Main housing of a small right-angle gear motor, open at the top. Datum: motor axis at the motor face; x across, y into the box, z up. 60,000 a year, indoors and dry.

- Motor: pilot 12.96 mm, 5 long; two M3 threads at x ±12.5. M3 x 6 screws with 6 mm washers, 0.4 thick, go in from inside and may enter the motor by 4 mm.
- Cover: 40 x 58 mm, 2 mm thick at the screws, seam at z 16, M2 x 8 screws at x ±17.4, y 2.6 and 55.4.
- 3 mm gear pins at (-10.07, 11.38) and (-5.76, 23.22), feet at z -7, thrust faces at z -3.5. Later versions add one at (6, 23).
- Output bush: 14.06 mm, 5 long, top at z -3.5, at (0, 39); 50 N sideways.
- Gears reach x -17.
- Bracket under z -11: M4 screws at x ±14, y 8 and 50, entering 5 mm.
- Rubber plugs for 6.2 mm holes, with an 8 mm rim that stops on the outside of the far wall, close the driver's way to the motor screws.

The part combines thin walls, many bosses and a few accurate seats, at 60,000 a year. That suits a zinc die casting, machined only at the seam, motor face, seats and holes.

Walls are 1.8 mm at the seam and thicken downward, with 1° draft outside and 1.5° inside. The floor is 2 mm. Bosses give the M4 threads 6 mm of metal, for screws that enter 5.

The motor screws seat on spot faces that leave 2 mm of wall, so they enter the motor by 6 − 0.4 − 2 = 3.6 mm. In line with them, 6.2 mm holes through the far wall let the cutter and later the driver in.

The bush seat is bored 14 mm, 0.06 under the bush. Its boss stops 0.2 mm below the bush's top, so thrust lands on bronze. Pin holes are reamed to 2.98 mm for a press fit. The third pin boss is cast and cored but left unreamed. Corner posts carry the M2 threads, tapped 7.5 mm deep.

The model, in build123d:

```python
"""Gearbox body."""

from math import acos, asin, cos, degrees, pi, radians, sin, tan
from build123d import *

BOX_L, BOX_W, CORNER_R = 58, 40, 2.7
BOTTOM = -9
SEAM = 16
WALL, FLOOR_T = 1.8, 2
FLOOR = BOTTOM + FLOOR_T
DRAFT, CORE_DRAFT, BOSS_DRAFT = 1, 1.5, 4
EDGE_R, ROOT_R = 0.5, 0.4
SEAM_STOCK, FACE_STOCK, BORE_STOCK = 0.3, 0.7, 0.3  # milled off the seam, the motor face and the bush seats
PAD_D, PAD_H = 8, 2
CORNERS = ((-1, -1), (1, -1), (1, 1), (-1, 1))
MOUNT_X, MOUNT_Y, MOUNT_THREAD = 28, 42, 4  # mounting face: four M4 on 28 x 42, for screws that enter 6 at most
MOUNTS = [(i * MOUNT_X / 2, (BOX_L + j * MOUNT_Y) / 2) for i, j in CORNERS]
SCREW_INSET = 2.6
SCREW_D = 2
SCREWS = [(i * (BOX_W / 2 - SCREW_INSET), BOX_L / 2 + j * (BOX_L / 2 - SCREW_INSET)) for i, j in CORNERS]
POST_R, POST_BLEND, SCREW_TAP_D, SCREW_TAP, SCREW_DRILL, SCREW_LEAD_IN = 2.4, 1.5, 1.6, 7.5, 9, 0.2  # corner posts and their tapped holes
INNER_BOSS_D, INNER_BOSS_H, BOSS_TIE = 7, 2, (1.4, 2.1)  # the floor's bosses run on into the corner posts
MOUNT_CORE, PIN_CORE, SCREW_CORE, CORE_DEPTH = 2.9, 2.4, 1.45, 4  # cast leads for the drills
OUT_BOSS_D = 18.5
UNDER_BOSS_H, SUMP_D, SUMP_DEPTH = 1.5, 9.5, 0.5  # under the output shaft
LEAD_IN = 0.3
MOTOR_SEAT, ACCESS_D, MOTOR_SCREW_CLEAR = 2, 6.2, 3.4  # spot faces, and the driver's way to them through the far wall
PLUG_RIM_D = 8
FAR_WALL = BOX_L - (SEAM + SEAM_STOCK - PLUG_RIM_D / 2) * tan(radians(DRAFT))
MODULE = 0.6
WORM_MODULE = 0.7
WORM_STARTS, WHEEL_TEETH, PINION_TEETH, IDLER_TEETH, UPPER_TEETH, OUTPUT_TEETH = 1, 17, 21, 21, 28, 28
WORM_PITCH_D = 8.2
LEAD_ANGLE = degrees(asin(WORM_STARTS * WORM_MODULE / WORM_PITCH_D))
WORM_PITCH = pi * WORM_MODULE / cos(radians(LEAD_ANGLE))
WHEEL_PITCH_D = WHEEL_TEETH * WORM_PITCH / pi
OUTPUT_AT, SPARE_AT = (0, 39), (6, 23)
FIRST_CENTRES, SECOND_CENTRES = MODULE * (PINION_TEETH + IDLER_TEETH) / 2, MODULE * (UPPER_TEETH + OUTPUT_TEETH) / 2
WORM_CENTRES = (WORM_PITCH_D + WHEEL_PITCH_D) / 2
TRAIN_ANGLE = degrees(acos(WORM_CENTRES / (FIRST_CENTRES + SECOND_CENTRES)))
IDLER_AT, WHEEL_AT = [(-d * cos(radians(TRAIN_ANGLE)), OUTPUT_AT[1] - d * sin(radians(TRAIN_ANGLE))) for d in (SECOND_CENTRES, FIRST_CENTRES + SECOND_CENTRES)]
AXLES = [WHEEL_AT, IDLER_AT]
PIN_DRILL = 2.85
PIN_TIGHT = 2.98
DECK = -3.5
PIN_FOOT = -7
REAM_ROOM = 0.55
BUSH_D = 14
BUSH_L = 5
BUSH_PROUD = 0.2
PILOT_D = 13
CUP_R = 0.4
MOTOR_SCREW_X = 12.5
MOTOR_SCREWS = (-MOTOR_SCREW_X, MOTOR_SCREW_X)
LOW = (Align.CENTER, Align.CENTER, Align.MIN)
HIGH = (Align.CENTER, Align.CENTER, Align.MAX)


def outline(points, plane=Plane.XZ):
    """A closed outline; a third number rounds that corner."""
    with BuildSketch(plane) as sketch:
        with BuildLine():
            Polyline(*[p[:2] for p in points], close=True)
        make_face()
        for p in points:
            if len(p) > 2:
                fillet(sketch.vertices().sort_by_distance(p[:2])[0], p[2])
    return sketch.sketch


def pad(d, h, to=(0, 0), edge=EDGE_R):
    """A drafted boss with a rounded top and root, round or drawn out to a second centre; it stands on z = 0, or hangs from it."""
    with BuildPart() as boss:
        with BuildSketch():
            if to == (0, 0):
                Circle(d / 2)
            else:
                SlotCenterPoint((to[0] / 2, to[1] / 2), to, d)
        extrude(amount=h, taper=BOSS_DRAFT)
        fillet(edges_at(boss, h), edge)
        Box(4 * d, 4 * d, 1, align=HIGH if h > 0 else LOW)
        fillet(edges_at(boss, 0).filter_by(lambda e: (e @ 0.5).length < 1.5 * d), ROOT_R)
        split(bisect_by=Plane.XY, keep=Keep.TOP if h > 0 else Keep.BOTTOM)
    return boss.part


def cored(d, depth):
    """A core pin that reaches down from z = 0, or up if depth is negative."""
    with BuildPart() as pin:
        with BuildSketch():
            Circle(d / 2)
        extrude(amount=-depth, taper=2)
    return pin.part


def drilled(d, depth, angle=118):
    """A blind hole down from z = 0, with the drill's point under its full depth."""
    with BuildPart() as hole:
        revolve(outline([(0, 0), (d / 2, 0), (d / 2, -depth), (0, -depth - d / 2 / tan(radians(angle / 2)))]), Axis.Z)
    return hole.part


def mouth(d, size=LEAD_IN):
    """The 45 degree lead-in of a hole that goes down from z = 0."""
    with BuildPart() as cone:
        Cone(d / 2 - size, d / 2 + size, 2 * size, align=HIGH)
    return cone.part


def reamed(d, depth):
    """A blind hole for an axle pin, down from z = 0, with its lead-in and the drill's room under it."""
    with BuildPart() as hole:
        Cylinder(d / 2, depth, align=HIGH)
        add(drilled(PIN_DRILL, depth + REAM_ROOM, 140))
        add(mouth(d))
    return hole.part


def edges_at(part, z):
    """The edges that lie in the plane z."""
    return part.edges().filter_by(lambda e: all(abs((e @ t).Z - z) < 1e-4 for t in (0, 0.3, 1)))


def body_casting():
    """The gearbox body as it leaves the die."""
    rim = SEAM + SEAM_STOCK
    with BuildPart() as body:
        with BuildSketch(Plane.XY.offset(rim)):
            with Locations((0, (BOX_L - FACE_STOCK) / 2)):
                RectangleRounded(BOX_W, BOX_L + FACE_STOCK, CORNER_R)
        extrude(amount=BOTTOM - rim, taper=DRAFT)
        fillet(edges_at(body, BOTTOM), EDGE_R)
        with BuildSketch(Plane.XY.offset(rim)) as room:
            with Locations((0, BOX_L / 2)):
                Rectangle(BOX_W - 2 * WALL, BOX_L - 2 * WALL)
            with Locations(*SCREWS):
                Circle(POST_R, mode=Mode.SUBTRACT)
            fillet(room.vertices(), POST_BLEND)
        extrude(amount=FLOOR - rim, taper=CORE_DRAFT, mode=Mode.SUBTRACT)
        fillet(edges_at(body, FLOOR), ROOT_R)
        # Feet, and the boss under the output shaft
        with Locations(*[(x, y, BOTTOM) for x, y in MOUNTS]):
            add(pad(PAD_D, -PAD_H))
        with Locations((*OUTPUT_AT, BOTTOM)):
            add(pad(OUT_BOSS_D, -UNDER_BOSS_H))
        # Inside: bosses for the mounting threads, the axles and the bush
        for at, (i, j) in zip(MOUNTS, CORNERS):
            with Locations((*at, FLOOR)):
                add(pad(INNER_BOSS_D, INNER_BOSS_H, to=(i * BOSS_TIE[0], j * BOSS_TIE[1])))
        with Locations(*[(x, y, FLOOR) for x, y in (*AXLES, SPARE_AT)]):
            add(pad(INNER_BOSS_D, DECK - FLOOR))
        with Locations((*OUTPUT_AT, FLOOR)):
            add(pad(OUT_BOSS_D, DECK - BUSH_PROUD - FLOOR))
        # Cored holes
        with Locations((*OUTPUT_AT, DECK)):
            add(cored(BUSH_D - 2 * BORE_STOCK, BUSH_L), mode=Mode.SUBTRACT)
        with Locations((*OUTPUT_AT, DECK - BUSH_L)):
            add(cored(SUMP_D, SUMP_DEPTH), mode=Mode.SUBTRACT)
        with Locations(*[(x, y, DECK) for x, y in (*AXLES, SPARE_AT)]):
            add(cored(PIN_CORE, DECK - FLOOR), mode=Mode.SUBTRACT)
        with Locations(*[(x, y, FLOOR + INNER_BOSS_H) for x, y in MOUNTS]):
            add(cored(MOUNT_CORE, CORE_DEPTH), mode=Mode.SUBTRACT)
        with Locations(*[Pos(x, y, BOTTOM - PAD_H) * Rot(180, 0, 0) for x, y in MOUNTS]):
            add(mouth(MOUNT_THREAD), mode=Mode.SUBTRACT)
        with Locations(*[(x, y, rim) for x, y in SCREWS]):
            add(cored(SCREW_CORE, CORE_DEPTH), mode=Mode.SUBTRACT)
    return body.part


with BuildPart() as body:
    add(body_casting())
    split(bisect_by=Plane.XY.offset(SEAM), keep=Keep.BOTTOM)
    split(bisect_by=Plane.XZ, keep=Keep.BOTTOM)
    # Bush seat and axle holes
    with Locations((*OUTPUT_AT, DECK)):
        Cylinder(BUSH_D / 2, BUSH_L, align=HIGH, mode=Mode.SUBTRACT)
    with Locations((*OUTPUT_AT, DECK - BUSH_PROUD)):
        add(mouth(BUSH_D), mode=Mode.SUBTRACT)
    with Locations(*[(x, y, DECK) for x, y in AXLES]):
        add(reamed(PIN_TIGHT, DECK - PIN_FOOT), mode=Mode.SUBTRACT)
    # Threads for the cover screws and the mounting screws
    with Locations(*[(x, y, SEAM) for x, y in SCREWS]):
        Cylinder(SCREW_D / 2, SCREW_TAP, align=HIGH, mode=Mode.SUBTRACT)
        add(drilled(SCREW_TAP_D, SCREW_DRILL), mode=Mode.SUBTRACT)
        add(mouth(SCREW_D, SCREW_LEAD_IN), mode=Mode.SUBTRACT)
    with Locations(*[(x, y, DECK) for x, y in MOUNTS]):
        Cylinder(MOUNT_THREAD / 2, DECK - BOTTOM + PAD_H, align=HIGH, mode=Mode.SUBTRACT)
    # Motor face
    with Locations(Plane.XZ):
        Cylinder(PILOT_D / 2, 2 * WALL, align=HIGH, mode=Mode.SUBTRACT)
        add(mouth(PILOT_D, CUP_R), mode=Mode.SUBTRACT)
        with GridLocations(2 * MOTOR_SCREW_X, 0, 2, 1):
            Cylinder(MOTOR_SCREW_CLEAR / 2, MOTOR_SEAT, align=HIGH, mode=Mode.SUBTRACT)
    with Locations(Plane.XZ.offset(-MOTOR_SEAT)):
        with GridLocations(2 * MOTOR_SCREW_X, 0, 2, 1):
            Cylinder(ACCESS_D / 2, BOX_L, align=HIGH, mode=Mode.SUBTRACT)
    with Locations(*[Pos(x, FAR_WALL, 0) * Rot(-90, 0, 0) for x in MOTOR_SCREWS]):
        add(mouth(ACCESS_D), mode=Mode.SUBTRACT)

result = body.part
```
